This is the large upper panel of a robotic mower. It floats over the chassis, 8 mm sideways and 6 mm up, and takes the knocks. Coordinates (x, y, z) start on the ground under the rear axle; the nose is at −y.

- Clear the chassis lid: z 176 over x ±98, y −188 to 58.
- Leave the controls open. A trim ring, 140 mm wide from y −247 to 48 with a tongue to −290, is screwed on from below with 2.9 mm screws at (±76, −110, 189.6) and (±75, 6, 204.1).
- Hold two 16 mm rubber sockets at (±80, −240), z 168 to 179, and two 8 x 3 mm magnets at (±82, −60, 180).
- Take 3.9 mm screws from the skirt at (±84, −324, 134), (±136, −252, 134) and (±159.5, −150, 108), and from the rear panel at (±128.5, −52, 197) and (±103.7, 23, 197).
- Skirt seam: z 87.5 at y −360, rising 3 %.
- At the nose, leave room for the skirt's frame round the charging port: x ±61 at z 88.5, narrowing to ±43 at its top, z 132.
- Leave room for the rear panel's wheel arches. Near the hem their front edge runs in plan from (±151, −135) out to (±172, −118).
- Take a glued trim piece in the shape of a lamp, 1.8 mm thick, in each front shoulder. Its pocket spans x ±126 to ±147, y −296 to −206.
- Rear seam, in plan at z 210: (±30, 61), (±62, 59), (±92, 51), (±128, 5), (±142, −88), (±156, −112), then straight out to the sides. Its face leans back by 1° toward the top.
- Sun and hose jets; 30,000 a year.

Every screw in this panel comes from below, so all its bosses hang from the inside and point down. The outside shows no screws, and a two-plate mould can form the piece without slides.

The material is ASA, which stands sunlight without paint. The wall is 3.5 mm, and the inside follows the outside, so thickness stays even over the curved form.

Bosses for the 3.9 mm screws are 7.8 mm across with 3.2 mm holes. Two open cups take the rubber sockets, with walls of 2.4 mm, and two smaller ones take the magnets.

The opening is 0.6 mm larger all round than the trim ring's upper edge. The hem follows the skirt's seam and is notched at the nose and the wheel arches. At the rear the edge stands 0.2 mm back from the seam line, half of a 0.4 mm gap.

Each flank has a long hollow with a 10 mm root radius, and each front shoulder a shallow pocket for a trim piece. The pocket's floor is thinner than the rest of the wall, only 2.1 mm; the trim piece is glued over it.

The part in FreeCAD (millimetres):

```python
"""Shell."""

import math
import FreeCAD as App
import Part
from FreeCAD import Vector


def rect(w, h, x=0.0, y=0.0):
    return [(x - w / 2, y - h / 2), (x + w / 2, y - h / 2), (x + w / 2, y + h / 2), (x - w / 2, y + h / 2)]


XY = App.Placement()
XZ = App.Placement(Vector(0, 0, 0), App.Rotation(Vector(1, 0, 0), 90))  # normal -y
YZ = App.Placement(Vector(0, 0, 0), App.Rotation(Vector(1, 1, 1), 120))  # normal +x
SIDES = (1, -1)  # left (+x), right
DRAFT = 1.5
BIG_PILOT = 3.1
BIG_BOSS = 8.5
SMALL_PILOT = 2.3
SMALL_BOSS = 6.4
SKIN = 3.5  # wall
SEAM = 0.4  # gap between two panels
FORM_FOOT = 40
FORM = [
    ((0, -367), (0, -349, 148), (0, -326, 159), (0, -304, 167), (0, -262, 180), (0, -200, 192), 17),
    ((42, -365), (39, -347, 148), (36, -324, 159), (34, -303, 167), (22, -260, 180), (8, -198, 192), 17),
    ((82, -356), (76, -339, 148), (69, -316, 159), (63, -296, 169), (43, -252, 182), (16, -192, 193), 17),
    ((119, -335), (110, -321, 149), (99, -300, 162), (85, -276, 177), (61, -234, 186), (23, -181, 195), 17),
    ((149, -305), (139, -295, 152), (123, -274, 169), (100, -243, 187), (74, -206, 193), (28, -165, 198), 17),
    ((170, -267), (158, -259, 160), (138, -238, 179), (108, -204, 196), (82, -174, 199), (32, -143, 202), 16),
    ((178, -222), (165, -217, 174), (144, -196, 189), (112, -163, 205), (86, -138, 205), (34, -118, 208), 14),
    ((178, -170), (164, -167, 189), (144, -146, 200), (113, -114, 212), (87, -98, 211), (35, -90, 212), 12),
    ((178, -110), (161, -106, 201), (142, -88, 207), (112, -62, 216), (87, -54, 215), (35, -62, 215), 12),
    ((173, -45), (155, -42, 205), (137, -28, 210), (108, -14, 218), (85, -14, 218), (35, -36, 216), 12),
    ((166, 15), (148, 18, 207), (127, 24, 214), (98, 22, 218), (78, 14, 220), (33, -14, 217), 14),
    ((160, 72), (140, 76, 208), (111, 64, 223), (82, 44, 220), (65, 28, 221), (29, -2, 218), 17),
    ((148, 124), (124, 120, 206), (85, 84, 228), (62, 54, 222), (48, 35, 222), (23, 5, 218), 20),
    ((114, 166), (94, 149, 201), (56, 91, 231), (42, 58, 223), (32, 38, 222), (16, 9, 218), 22),
    ((60, 186), (49, 161, 200), (28, 93, 231), (21, 60, 223), (16, 39, 222), (8, 11, 218), 22),
    ((0, 190), (0, 164, 200), (0, 94, 231), (0, 60, 223), (0, 39, 222), (0, 11, 218), 22)]
CREASE_BLENDS = (5, 3, 5)
FORM_STEPS = (9, 7, 2, 3, 2, 3, 2, 9)  # sections along the side, the shoulder, and each blend and run after it
WAIST = (-360, 87.5, 0.03)  # seam of shell and skirt: y, z there, rise
SCOOP_X, SCOOP_LEAN, SCOOP_R = 155.5, 0.06, 10  # the flank's wall, at the ledge's front
SCOOP_RIM = (147, -80, 202)  # a point of the scoop's upper rim, on the inside
LEDGE, LEDGE_FALL = (-270, 113, 0.165), 0.62  # the ledge's root: y, z there, rise
LAMP = [(126, -296), (145, -268), (147, -240), (144, -206), (134, -224), (130, -260)]
LAMP_FLARE = [(110, -321), (147, -269), (149, -240), (147, -199), (120, -212), (107, -266)]
LAMP_PLANE = ((146, -268, 159), (-0.27, 0.36))  # a point on the insert's face; its rise along x and y
LAMP_T, LAMP_FLARE_H = 2.0, 10
LAMP_BACKING = [(115, -202.5, [(133, -212), (126, -260)]), (110, -199, LAMP_FLARE[4:])]  # below and above: x at the front, y at the back, the inner side
FRAME_TOP, FRAME_HALF, FRAME_SPREAD, FRAME_R = 132, 43, 0.42, 11
FRAME_FOOT = (88.5, 14, 3.5)
TOWERS = [(84, -324, 134), (136, -252, 134), (159.5, -150, 108)]  # skirt to shell
FENDER_EDGE = [(-123, 40), (-122, 90), (-121, 125), (-117, 151), (-104, 175), (-82, 191), (-52, 201), (-13, 206), (27, 207), (57, 201), (84, 184), (104, 162), (116, 138), (123, 95), (126, 40)]
FENDER_ROOT = [(-137, 40), (-135, 90), (-134, 130), (-130, 158), (-119, 183), (-94, 197), (-55, 203), (-13, 206), (27, 207), (59, 202), (88, 186), (109, 164), (122, 139), (129, 95), (132, 40)]
FENDER_ROOT_X = 151
FENDER_EDGE_X = 167
COVER_SEAM = [(30, 61), (62, 59), (92, 51), (128, 5), (142, -88), (156, -112), (200, -112)]
COVER_FEET = [(128.5, -52, 8.5), (103.7, 23, 38)]  # rear cover to shell: screw, and the way to the seam in degrees
FOOT_Z = 197
OPENING = [(0, -247, 184), (23, -241, 185), (43, -227, 188), (58, -206, 193), (66, -180, 198), (69, -150, 204), (70, -110, 210), (70, -70, 214), (70, -30, 217),
           (69, 0, 219), (67, 24, 221), (62, 40, 222), (48, 46, 222), (25, 48, 222), (0, 48, 222)]
SURROUND_BASE = (-207, 176, 0.125)
TONGUE = [(-290, 10.5, 9, 171.5), (-265, 16, 11.5, 181), (-241, 21, 14, 189), (-220, 22, 15, 194), (-200, 22, 15, 195)]  # y, half width at the base and on top, z
SURROUND_EARS = [(76, -110), (75, 6)]
POSTS = [(80, -240), (82, 100)]
SOCKET_D = 16
SOCKET_Z = 166
SOCKET_H = 13
SOCKET_WALL = 2.4
BUMP_AT = (82, -60)
BUMP_Z = 180
BUMP_MAGNET = (8, 3)


def both(points):
    """Each point, and its mirror image on the right."""
    return [(s * p[0], *p[1:]) for p in points for s in SIDES]


def whole(half):
    """A symmetric outline from its left half."""
    return [*half, *((-p[0], *p[1:]) for p in half[::-1] if p[0])]


def level(line, y):
    """The height at y of a line given as (y, z, rise)."""
    return line[1] + (y - line[0]) * line[2]


def segment(a, b):
    return Part.LineSegment(Vector(*a), Vector(*b)).toShape()


def spline(points, parameters=None, periodic=False):
    """A curve through the points."""
    options = {"Parameters": [float(t) for t in parameters]} if parameters else {}
    curve = Part.BSplineCurve()
    curve.interpolate(Points=[Vector(*p) for p in points], PeriodicFlag=periodic, **options)
    return curve.toShape()


def grown(points, by):
    """An outline moved outward."""
    flat = [Vector(p[0], p[1], 0) for p in points]
    turn = math.copysign(1, sum(a.cross(b).z for a, b in zip(flat, flat[1:] + flat[:1])))
    out = []
    for k, p in enumerate(flat):
        a, b = ((q - r).normalize().cross(Vector(0, 0, turn)) for q, r in ((p, flat[k - 1]), (flat[(k + 1) % len(flat)], p)))
        q = p + (a + b) * (by / (1 + a.dot(b)))
        out.append((q.x, q.y, *points[k][2:]))
    return out


def outline(points, r=0.0, grow=0.0, plane=XY):
    """A closed outline with corners of radius r (one, or one for each), grown outward."""
    flat = [Vector(*p) for p in grown(points, grow)]
    turn = sum(a.cross(b).z for a, b in zip(flat, flat[1:] + flat[:1]))
    corners = []
    for k, p in enumerate(flat):
        a, b = (flat[k - 1] - p).normalize(), (flat[(k + 1) % len(flat)] - p).normalize()
        radius, half = r[k] if isinstance(r, (list, tuple)) else r, a.getAngle(b) / 2
        radius = radius and max(radius + grow * math.copysign(1, b.cross(a).z * turn), 0.2)
        run = radius / math.tan(half)
        corner = [p + a * run, p + (a + b).normalize() * (radius / math.sin(half) - radius), p + b * run] if radius else [p]
        corners.append([plane.multVec(q) for q in corner])
    edges = []
    for this, following in zip(corners, corners[1:] + corners[:1]):
        if len(this) > 1:
            edges.append(Part.Arc(*this).toShape())
        edges.append(segment(this[-1], following[0]))
    return Part.Wire(edges)


def raised(plane, by):
    """A plane moved along its normal."""
    return plane * App.Placement(Vector(0, 0, by), App.Rotation())


def prism(points, z0, z1, r=0.0, grow=0.0, draft=DRAFT, plane=XY):
    """An outline at z0, drawn to z1; it narrows that way by the draft."""
    taper = abs(z1 - z0) * math.tan(math.radians(draft))
    base = outline(points, r, grow, raised(plane, z0))
    if not draft:
        return Part.Face(base).extrude(plane.Rotation.multVec(Vector(0, 0, z1 - z0)))
    return Part.makeLoft([base, outline(points, r, grow - taper, raised(plane, z1))], True, True)


def across(points, x0=-250.0, x1=250.0, r=0.0):
    """A side view (y, z), drawn along x."""
    return prism(points, x0, x1, r, draft=0, plane=YZ)


def along(points, y0, y1, r=0.0, grow=0.0, draft=0.0):
    """A front view (x, z), drawn along y."""
    return prism(points, -y0, -y1, r, grow, draft, XZ)


def turned(profile, at=(0, 0), r=0.0):
    """A section (radius, z), turned about an upright axis."""
    solid = Part.Face(outline(profile, r, plane=XZ)).revolve(Vector(0, 0, 0), Vector(0, 0, 1), 360)
    return solid.translated(Vector(at[0], at[1], 0))


def boss(at, d, bore, tip, root, draft=0.75, core_draft=0.0):
    """A cored boss, d across at its tip, with a lead-in to its bore."""
    way, (flare, taper) = math.copysign(0.4, root - tip), (abs(root - tip) * math.tan(math.radians(a)) for a in (draft, core_draft))
    return turned([(bore / 2 + 0.4, tip), (d / 2, tip), (d / 2 + flare, root), (bore / 2 - taper, root), (bore / 2, tip + way)], at)


def edges_near(solid, *points):
    """The edge next to each point of the left side, and to its mirror image."""
    spots = [Part.Vertex(side * x, y, z) for x, y, z in points for side in SIDES]
    return [min(solid.Edges, key=lambda e: e.distToShape(spot)[0]) for spot in spots]


def pair(solid):
    return [solid, solid.mirror(Vector(0, 0, 0), Vector(1, 0, 0))]


def loop(points):
    return spline(points, range(len(points) + 1), True)


def point_along(edges, share):
    """The point at a share of the length of a run of edges."""
    distance = share * sum(e.Length for e in edges)
    for edge in edges:
        if distance <= edge.Length:
            break
        distance -= edge.Length
    return edge.valueAt(edge.getParameterByLength(distance))


def form_profile(row):
    """One station of the form from foot to crown: straight runs with blended corners, in even steps."""
    corners = [Vector(*row[0], FORM_FOOT), *(Vector(*p) for p in row[1:6])]
    path, last = [], corners[0]
    for k, blend in enumerate((row[6], *CREASE_BLENDS), 1):
        start, end = (corners[k] + (corners[k + step] - corners[k]).normalize() * blend for step in (-1, 1))
        bend = Part.BezierCurve()
        bend.setPoles([start, corners[k], end])
        path += [segment(last, start), bend.toShape()]
        last = end
    stretches = [path[:1], path[1:3], *([edge] for edge in path[3:]), [segment(last, corners[-1])]]
    return [point_along(stretch, i / steps) for stretch, steps in zip(stretches, FORM_STEPS) for i in range(steps)] + corners[-1:]


def form(offset):
    """The mower's form as one solid, moved outward by offset."""
    left = [form_profile(row) for row in FORM]
    net = left + [[Vector(-p.x, p.y, p.z) for p in station] for station in left[-2:0:-1]]
    (_, y0, z0), (_, y1, z1), stations = FORM[0][5], FORM[-1][5], []
    for before, station, after in zip(net[-1:] + net, net, net[1:] + net):
        steps = [(b - a).normalize() for a, b in zip(station, station[1:])]
        moved = [p + (b - a).cross(u + v).normalize() * offset for a, p, b, u, v in zip(before, station, after, steps[:1] + steps, steps + steps[-1:])]
        foot, crown = moved[0], moved[-1]
        foot, crown = Vector(foot.x, foot.y, FORM_FOOT + offset), Vector(crown.x, crown.y, z0 + offset + (crown.y - y0) * (z1 - z0) / (y1 - y0))
        n, inner = FORM_STEPS[0], moved[FORM_STEPS[0]:-FORM_STEPS[0]]
        stations.append([foot + (inner[0] - foot) * (i / n) for i in range(n)] + inner + [inner[-1] + (crown - inner[-1]) * (i / n) for i in range(1, n + 1)])
    return Part.makeLoft([Part.Wire([loop(ring)]) for ring in zip(*stations)], True, False, False, 8)


def flank_x(z):
    return SCOOP_X - SCOOP_LEAN * (z - LEDGE[1])


def scoop(grow):
    """The hollow in the left flank: a leaning wall, a round root and a ledge that rises toward the wheel."""
    y, z, rise = LEDGE[0] - 60, level(LEDGE, LEDGE[0] - 60), LEDGE[2]
    section = [(flank_x(z), z), (flank_x(z) + 60, z - 60 * LEDGE_FALL), (flank_x(z) + 60, 260), (flank_x(260), 260)]
    return Part.Face(outline(section, (SCOOP_R, 0, 0, 0), grow, raised(XZ, -y))).extrude(Vector(-SCOOP_LEAN * rise, 1, rise) * 260)


def lamp_face(points, above):
    (x0, y0, z0), (along_x, along_y) = LAMP_PLANE
    return [(x, y, z0 + above + (x - x0) * along_x + (y - y0) * along_y) for x, y in points]


def lamp_loft(*sections):
    """A solid through lamp outlines (points, height over the insert's face), whose inner side is one curve."""
    wires = []
    for points, above in sections:
        tip, corner, side, tail, *inner = lamp_face(points, above)
        wires.append(Part.Wire([segment(tip, corner), spline([corner, side, tail]), spline([tail, *inner, tip], [0, 0.7, 1.8, 3])]))
    return Part.makeLoft(wires, True, True)


def lamp_pocket():
    return lamp_loft((grown(LAMP, -0.2), -LAMP_T), (LAMP, 0), (LAMP_FLARE, LAMP_FLARE_H))


def lamp_backing(depth):
    """What stays solid under the lamp's pocket."""
    low, high = ([(tip, -330), (175, -330), (175, -250), (175, tail), *inner] for tip, tail, inner in LAMP_BACKING)
    return lamp_loft((low, -LAMP_T - 0.65 * depth), (grown(high, 2 * depth), LAMP_FLARE_H - depth))


def arch_wire(points, x, grow=0.0):
    moved = [(x, y, z) for y, z in grown(points, grow)]
    return Part.Wire([spline(moved, range(len(moved))), segment(moved[-1], moved[0])])


def fender(grow, inner_x=105):
    """The left wheel arch as a solid, flaring into the flank."""
    beyond = [(a + (a - b), c + (c - d)) for (a, c), (b, d) in zip(FENDER_EDGE, FENDER_ROOT)]
    return Part.makeLoft([arch_wire(FENDER_ROOT, inner_x, grow), arch_wire(FENDER_ROOT, FENDER_ROOT_X + grow / 2, grow),
                          arch_wire(beyond, 2 * FENDER_EDGE_X - FENDER_ROOT_X + grow / 2, grow)], True, True)


def under_waist(above):
    return across([(-420, 20), (120, 20), (120, level(WAIST, 120) + above), (-420, level(WAIST, -420) + above)])


def frame_outline():
    """The port's frame from the front, and the radii of its corners."""
    z, run, fall = FRAME_FOOT
    x = FRAME_HALF + FRAME_SPREAD * (FRAME_TOP - z)
    return whole([(x + run, 60), (x + run, z - fall), (x, z), (FRAME_HALF, FRAME_TOP)]), (0, 0, *[FRAME_R] * 4, 0, 0)


def port_frame(grow):
    corners, radii = frame_outline()
    return along(corners, -400, -325, radii, grow)


def behind_seam(grow):
    """All that lies behind the seam of shell and rear cover; its face leans back by a degree."""
    return prism(whole([*COVER_SEAM, (200, 250)]), 20, 260, grow=grow + 190 * math.tan(math.radians(1)), draft=1)


def opening_ring(grow, z):
    """The top opening's outline on the shell (moved up by a number) or on a sloping level (a line)."""
    return loop([(x, y, level(z, y) if isinstance(z, tuple) else h + z) for x, y, h in grown(whole(OPENING), grow)])


def tongue_plan():
    return whole([(base, y) for y, base, _, _ in (TONGUE[0], *TONGUE[2::2])])


def surround_ear_z(y):
    return level(SURROUND_BASE, y) + 1.5


def shell_body(depth):
    """The shell's solid form at a depth under its outside."""
    body = form(-depth).cut(pair(scoop(depth)))
    if depth == SKIN:  # the corner behind the scoop's rim
        body = body.makeFillet(SKIN / 2, edges_near(body, SCOOP_RIM))
    return body.cut(pair(lamp_backing(depth) if depth else lamp_pocket()))


def shell_hem(grow):
    """All that is trimmed off the shell's lower edge: the waist, the notch for the port's frame and both wheel arches."""
    wheel = fender(SEAM + grow, 135).common(across(rect(70, 260, -125, 130)))
    return [under_waist(grow), port_frame(SEAM + grow), *pair(wheel)]


def socket_boss(at):
    """The seat of a post's rubber socket."""
    r, mouth, top = SOCKET_D / 2, SOCKET_Z + 2, SOCKET_Z + SOCKET_H
    return turned([(r + 0.6, mouth), (r + SOCKET_WALL, mouth), (r + SOCKET_WALL + 0.7, 240), (r - 1.4, 240), (r - 0.8, top), (r - 0.12, top), (r, mouth + 0.6)], at)


def magnet_boss(at):
    """The seat of a bump magnet."""
    r, top = BUMP_MAGNET[0] / 2, BUMP_Z + BUMP_MAGNET[1]
    return turned([(r + 0.3, BUMP_Z), (r + 1.8, BUMP_Z), (r + 2.3, 230), (r - 1, 230), (r - 0.5, top), (r + 0.03, top), (r + 0.03, BUMP_Z + 0.3)], at)


room = shell_body(SKIN)
room = room.cut([boss(p, BIG_BOSS - 0.7, BIG_PILOT + 0.1, p[2], 200, core_draft=0.55) for p in both(TOWERS)])
room = room.cut([boss(p, BIG_BOSS - 0.7, BIG_PILOT + 0.1, FOOT_Z, 230, core_draft=0.55) for p in both(COVER_FEET)])
room = room.cut([boss(p, SMALL_BOSS, SMALL_PILOT + 0.05, surround_ear_z(p[1]), 230, core_draft=0.55) for p in both(SURROUND_EARS)])
room = room.cut([*map(socket_boss, both(POSTS[:1])), *map(magnet_boss, both([BUMP_AT]))])

shell = shell_body(0)
shell = shell.cut(behind_seam(SEAM / 2))
for hem in shell_hem(0):
    shell = shell.cut(hem)
shell = shell.cut(Part.Face(Part.Wire([opening_ring(SEAM + 0.2, (0, 150, 0))])).extrude(Vector(0, 0, 100)))
shell = shell.cut(prism(tongue_plan(), 150, 250, grow=SEAM + 0.2, draft=0))
shell = shell.cut(room)

result = shell
Part.show(result)
```
